The folding propeller blades of a drone are held by light friction. Springs above each blade root supply the force, and this washer passes it on to a soft PTFE washer.

- It sits on a fixed bush of 7.97 mm diameter.
- Below it lies the PTFE washer, 20 mm across with an 8.3 mm bore, which should see less than 1 MPa.
- From the top of the PTFE to the fixed face above there are 2.0 mm, for this washer and two disc springs in series.
- The springs are 16 mm across and 0.9 mm high when free. The lower one stands on its outer edge. Each gives 137 N when squeezed by 0.28 mm and 154 N at 0.375 mm.
- The force wanted is 120 to 150 N.
- It works outdoors, in rain and dust. 480 are needed a year.

The thickness sets the spring force. With 0.76 mm sheet, 1.24 mm is left for two springs that are 1.8 mm high when free. Each is squeezed by 0.28 mm and gives 137 N, in the middle of the range.

The spring touches only along a 16 mm circle, which would dig into PTFE. A steel washer of the full 20 mm spreads the load over 260 mm², or 0.53 MPa. The 8.3 mm bore slides freely on the bush, so no force is lost there.

The part is laser-cut from stainless 304, since it lies in the open and rust would change the friction. It is tumbled afterwards, because a burr on the lower face would cut into the PTFE.

CAD program (CadQuery, mm):

```python
"""Pressure washer. Spreads the springs' force over the upper thrust washer."""

import cadquery as cq

WASHER_D = 20
WASHER_BORE = 8.3
PRESSURE_T = 0.76

result = (
    cq.Workplane("XY")
    .circle(WASHER_D / 2)
    .circle(WASHER_BORE / 2)
    .extrude(PRESSURE_T)
)
```
